On top of a white laboratory refrigerator, a hinge plate and the display's wires need hiding from sight, dust and fingers. With the hinge's axis and the cabinet's flat top as datum, the 4 mm plate reaches from 44 mm left to 12 mm right and from 12 mm in front to 95.5 mm behind, carries screw heads up to 6.8 mm high, and has an M4 thread for this part 34 mm left and 27.5 mm behind; the wires come up through a 14 mm grommet 70 mm left and 78.5 mm behind, and go down again at the axis from a sleeve 6.5 mm high. The cabinet's side is 18.5 mm right of the axis and the shut door's front 21.5 mm before it, neither to be overhung, while the door's top swings past 3 mm below the cabinet's; 3,000 are needed yearly.

One shell has to span the hinge plate and the wires' path beside it. It is a moulded ABS box, 108 x 120 mm and 20 mm high, open below. It stops 1.5 mm inside the cabinet's side and 5 mm behind the door's front. Its rim is level with the cabinet's top, so the door passes 3 mm beneath the part that overhangs.

A full rectangle would not hide the wires once the door is open. Left of the hinge plate it would overhang the cabinet's front, which lies 33.5 mm behind the axis, and be open from below over at least 45 x 48 mm, enough for fingers. So this corner is cut away: left of the plate the front wall stands 34 mm behind the axis, on the cabinet's top, and from there a wall runs forward 1 mm outside the plate's left edge and the slanting edge that cuts off its front corner. The slit that stays round the plate is under 5 mm wide, too narrow for a finger.

Walls and roof are 2 mm. The roof is 18 mm up inside, which leaves 11.5 mm above the sleeve for the wires to turn over without a kink. The sides have 1 degree of draft to leave the tool, and the upper edges are rounded to 2 mm.

A single screw holds it. A well sinks from the roof to the hinge plate, so tightening presses on solid plastic instead of bowing the roof. Its floor is 2 mm thick, so a 6 mm long M4 screw fills the plate's 4 mm of thread.

The model, in FreeCAD:

```python
"""Hinge cover.

The origin is the middle of the rim, 37 mm left of the hinge's axis and 43.5 mm behind it, level with the cabinet's top;
x points right, y to the rear, z up. HINGE_COVER_AT and HINGE_COVER_SCREW are measured from the cabinet's middle and front.
"""

import math
import FreeCAD as App
import Part
from FreeCAD import Vector

DRAFT = 1
PLATE = 4
HINGE_COVER, HINGE_COVER_AT, HINGE_COVER_SCREW = (108, 120, 20), (243, 10), (246, -6)


def outline(w, d, r, z):
    """A rectangle with rounded corners, centred on the z axis, without its front left corner."""
    x, y = w / 2 - r, d / 2 - r
    up = Vector(0, 0, 1)
    # The cut follows the cabinet's front and the hinge plate's edge; these are the middles of its roundings
    side, inner, left, front = (Vector(*at, z) for at in ((-x, -3.5), (-12, -11.5), (-4, -22.2), (29.8, -y)))
    hollow = 8 - r  # radius of the inner corner
    mid = hollow * math.sqrt(0.5)
    slant = 180 + math.degrees(math.atan2(front.x - left.x, left.y - front.y))  # the slanting wall faces this way
    out = Vector(r * math.cos(math.radians(slant)), r * math.sin(math.radians(slant)), 0)
    return Part.Wire([
        Part.makeCircle(r, Vector(x, y, z), up, 0, 90),
        Part.makeLine(Vector(x, y + r, z), Vector(-x, y + r, z)),
        Part.makeCircle(r, Vector(-x, y, z), up, 90, 180),
        Part.makeLine(Vector(-x - r, y, z), side + Vector(-r, 0, 0)),
        Part.makeCircle(r, side, up, 180, 270),
        Part.makeLine(side + Vector(0, -r, 0), inner + Vector(0, hollow, 0)),
        Part.Arc(inner + Vector(0, hollow, 0), inner + Vector(mid, mid, 0), inner + Vector(hollow, 0, 0)).toShape(),
        Part.makeLine(inner + Vector(hollow, 0, 0), left + Vector(-r, 0, 0)),
        Part.makeCircle(r, left, up, 180, slant),
        Part.makeLine(left + out, front + out),
        Part.makeCircle(r, front, up, slant, 270),
        Part.makeLine(front + Vector(0, -r, 0), Vector(x, -y - r, z)),
        Part.makeCircle(r, Vector(x, -y, z), up, 270, 360),
        Part.makeLine(Vector(x + r, -y, z), Vector(x + r, y, z)),
    ])


def block(w, d, h, r, draft=DRAFT):
    """A drafted block that stands on the origin and narrows away from it."""
    t = h * math.tan(math.radians(draft))
    return Part.makeLoft([outline(w, d, r, 0), outline(w - 2 * t, d - 2 * t, r - t, h)], True, True)


def peg(d, h, at, draft=DRAFT):
    """The same, round, standing on at; a negative h hangs down."""
    t = abs(h) * math.tan(math.radians(draft))
    return Part.makeCone(d / 2, d / 2 - t, abs(h), at, Vector(0, 0, math.copysign(1, h)))


w, d, h = HINGE_COVER
x, y = (a - b for a, b in zip(HINGE_COVER_SCREW, HINGE_COVER_AT))

cover = block(w, d, h, r=6)
cover = cover.makeFillet(2, [e for e in cover.Edges if e.CenterOfMass.z > h - 0.01])
cover = cover.cut(block(w - 4, d - 4, h - 2, r=4))
cover = cover.fuse(peg(13, PLATE + 2 - h, Vector(x, y, h - 2))).removeSplitter()
# screw well
cover = cover.cut(peg(9.4, PLATE + 2 - h, Vector(x, y, h)))
cover = cover.cut(Part.makeCylinder(4.5 / 2, h, Vector(x, y, 0)))

result = cover.removeSplitter()
Part.show(result)
```
